This is the fixed member of a telescopic rack rail, screwed to a chassis side. Distances run rearward from the front ear's face.

1. Chassis: M3 countersunk screws at 33, 212 and 264 mm, in pairs 27.5, 27.5 and 31 mm apart. The slide passes over them.
2. Front ear: its 1.5 mm foot lies between chassis and channel, with 3 mm rivets at 8 mm (26 apart) and 23.5 mm (centre).
3. Slide: 37.2 mm wide, 1.5 mm web, walls 4 mm high, but 4.8 from its front edge at 25.9 to 136 mm. It runs 294 mm out, stays captive and stops there.
4. M3 x 4 screws with 0.5 mm washers lock it at any length, through slots in rows 21.5 mm apart. Slot centres run 38.5 to 91.5 mm when shut, then repeat three times at 98 mm pitch.
5. Room: 11 mm off the chassis, 43.66 mm high.
6. Bending: 13 Nm upright, behind the last chassis screws.
7. Dry indoor use; 40,000 a year.

The slide has to run over the chassis screws and still be clamped at any length, so everything on the back must lie below its inner face. I press a 40 x 8 mm channel from 1.2 mm galvanised steel, which leaves the slide 0.2 mm a side.

Dimples 1.5 mm deep sink the screw heads and level the back with the ear's foot. The 31 mm pair would fall in the bends, so those dimples sit on flat tabs in windows. There, even if only the 24.4 mm of flat back between the dimples carried the 13 Nm, it would see 109 MPa.

The sheet is too thin for a thread, so extruded collars make it 2.1 mm. Pairs at 274, 313, 333, 411 and 431 mm leave at least one under a slot at every length.

The rims are curled over the slide once it is in. At the mouth, two 8 mm tabs are closed lower: they pass the 4 mm walls and catch the 4.8 mm ones. Their front edges at 430 mm set the 294 mm travel.

The model, in FreeCAD:

```python
"""Channel. Closed over the slide, or open as it leaves the press."""

from math import pi, sqrt

import FreeCAD as App
import Part
from FreeCAD import Vector

EAR_T = 1.5
CORNER = 1.5
T, R = 1.2, 1.2  # sheet and inside bend radius
CHANNEL_W, CHANNEL_H = 40, 8
LIP = 2.8  # the walls' rims are curled in over the slide once it lies in place
OPEN_H = CHANNEL_H + LIP - 2 * (R + T) + pi / 2 * (R + T / 2)  # the walls before that
STOP_L, STOP_H, STOP_R = 8, 6.7, 0.5  # each rim ends in a tab, closed down like a hem 0.3 over the slide's wall: its stop
STOP_ROOT = STOP_H - T - STOP_R  # where its bend begins
STOP_LIP = OPEN_H - STOP_ROOT - pi / 2 * (STOP_R + T / 2) + STOP_R + T
RELIEF_W, RAMP_L = 1.5, 4  # a slit parts tab and rim, whose corner is cut to a ramp past the posts
CHANNEL_FRONT, WALL_FRONT, CHANNEL_END = 3.2, 19, 438
BACK_W = CHANNEL_W - 2 * (R + T)  # the flat of the back
DIMPLE_D, DIMPLE_HOLE = 4.6, 3.6  # they sink the chassis' own countersunk screws, ISO 7046 M3, under the slide
DIMPLE_H = EAR_T  # the chassis lies on them, level with the front ear's foot
DIMPLE_X, DIMPLE_YS = 13.75, (33, 212)
TAB_X, TAB_Y, TAB_L = 15.5, 264, 10.5  # the last two dimples lie on tabs that stay flat in windows of the bends
WINDOW_L, WINDOW_H = 13.5, 3.7
NOTCH_L, NOTCH_D = 7, 1.4  # in the rims above the tabs, to let screw and driver straight in
DIMPLES = [(s * DIMPLE_X, -y) for y in DIMPLE_YS for s in (-1, 1)] + [(s * TAB_X, -TAB_Y) for s in (-1, 1)]
LOCK_D = 3
COLLAR_H = 0.9  # with the sheet, four turns of thread
ROW_X = 10.75  # the two rows of slots and their tapped collars
LOCK_YS, SPARE_YS = (274, 333), (313, 411, 431)  # two pairs lie under slots over three quarters of the travel, one over the rest
SINGLE_COLLARS = [(0, -97), (-5.5, -390)]
COLLARS = [(s * ROW_X, -y) for y in LOCK_YS + SPARE_YS for s in (-1, 1)] + SINGLE_COLLARS
RIVET_X, RIVET_Y, MID_RIVET_Y = 13, 8, 23.5
RIVETS = [(-RIVET_X, -RIVET_Y), (RIVET_X, -RIVET_Y), (0, -MID_RIVET_Y)]
RIVET_HOLE = 3.2


def standing_box(w, l, h, x, y, z):
    """A box centred on x and y, standing on z."""
    return Part.makeBox(w, l, h, Vector(x - w / 2, y - l / 2, z))


def edges_along(shape, axis):
    """The straight-edged shape's edges parallel to that axis."""
    return [e for e in shape.Edges if abs(e.tangentAt(e.FirstParameter).dot(axis)) > 0.99]


def dimples(d, z):
    """The dimples' outer or inner cones, hanging from that height."""
    return [Part.makeCone(d / 2, d / 2 + DIMPLE_H, DIMPLE_H, Vector(x, y, z - DIMPLE_H)) for x, y in DIMPLES]


def stop_relief(rim, end):
    """Ramp and slit in a wall so high, as far back as that end."""
    front = STOP_L + RELIEF_W - CHANNEL_END
    return [(front + RAMP_L, rim), (-end, rim), (-end, STOP_ROOT), (front, STOP_ROOT), (front, STOP_H)]


def stop():
    """The closed stop on the right wall."""
    def point(x, z):
        return Vector(x, -CHANNEL_END, z)

    outer = STOP_R + T
    bend_x = CHANNEL_W / 2 - outer
    lip_x = CHANNEL_W / 2 - STOP_LIP
    k = sqrt(0.5)
    a, b = point(bend_x + outer, STOP_ROOT), point(bend_x, STOP_ROOT + outer)
    c, d = point(lip_x, STOP_ROOT + outer), point(lip_x, STOP_ROOT + STOP_R)
    e, f = point(bend_x, STOP_ROOT + STOP_R), point(bend_x + STOP_R, STOP_ROOT)
    profile = [
        Part.Arc(a, point(bend_x + k * outer, STOP_ROOT + k * outer), b),
        Part.LineSegment(b, c),
        Part.LineSegment(c, d),
        Part.LineSegment(d, e),
        Part.Arc(e, point(bend_x + k * STOP_R, STOP_ROOT + k * STOP_R), f),
        Part.LineSegment(f, a),
    ]
    return Part.Face(Part.Wire([g.toShape() for g in profile])).extrude(Vector(0, STOP_L, 0))


curled = True

height = CHANNEL_H if curled else 2 * OPEN_H
wall_l = CHANNEL_END - WALL_FRONT
wall_y = -WALL_FRONT - wall_l / 2

inside = standing_box(CHANNEL_W - 2 * T, wall_l, height - 2 * T, 0, wall_y, T)
inside = inside.makeFillet(R, edges_along(inside, Vector(0, 1, 0)))
mouth = standing_box(CHANNEL_W - 2 * LIP if curled else CHANNEL_W, wall_l, height, 0, wall_y, height / 2)
channel = standing_box(CHANNEL_W, wall_l, height, 0, wall_y, 0)
channel = channel.makeFillet(R + T, edges_along(channel, Vector(0, 1, 0)))
channel = channel.cut(inside).cut(mouth)

points = [
    Vector(-CHANNEL_W, y, z)
    for y, z in stop_relief(CHANNEL_H if curled else OPEN_H, CHANNEL_END if curled else CHANNEL_END - STOP_L)
]
relief = Part.Face(Part.makePolygon(points + points[:1])).extrude(Vector(2 * CHANNEL_W, 0, 0))
channel = channel.cut(relief)

if curled:
    right_stop = stop()
    left_stop = right_stop.mirror(Vector(0, 0, 0), Vector(1, 0, 0))
    channel = channel.multiFuse([right_stop, left_stop])
    notch = standing_box(CHANNEL_W - 2 * (LIP - NOTCH_D), NOTCH_L, OPEN_H - WINDOW_H, 0, -TAB_Y, WINDOW_H)
else:
    notch = standing_box(CHANNEL_W, NOTCH_L, NOTCH_D, 0, -TAB_Y, OPEN_H - NOTCH_D)

channel = channel.cut(notch)
for s in (-1, 1):
    channel = channel.cut(standing_box(R + T, WINDOW_L, WINDOW_H, s * (BACK_W + R + T) / 2, -TAB_Y, 0))

# the back runs on over the front ear's foot, and out into the tabs
foot_y = -(CHANNEL_FRONT + WALL_FRONT) / 2
foot = standing_box(BACK_W, WALL_FRONT - CHANNEL_FRONT, T, 0, foot_y, 0)
foot = foot.makeFillet(CORNER, [e for e in edges_along(foot, Vector(0, 0, 1)) if e.CenterOfMass.y > foot_y])
tabs = standing_box(CHANNEL_W, TAB_L, T, 0, -TAB_Y, 0)
tabs = tabs.makeFillet(CORNER, edges_along(tabs, Vector(0, 0, 1)))
channel = channel.multiFuse([foot, tabs]).removeSplitter()

collars = [Part.makeCylinder((LOCK_D + T) / 2, COLLAR_H, Vector(x, y, -COLLAR_H)) for x, y in COLLARS]
channel = channel.multiFuse(collars + dimples(DIMPLE_D, 0))
channel = channel.cut(dimples(DIMPLE_HOLE, T))

for places, d in ((COLLARS, LOCK_D), (DIMPLES, DIMPLE_HOLE), (RIVETS, RIVET_HOLE)):
    channel = channel.cut([Part.makeCylinder(d / 2, 4 * T, Vector(x, y, -2 * T)) for x, y in places])

result = channel
Part.show(result)
```
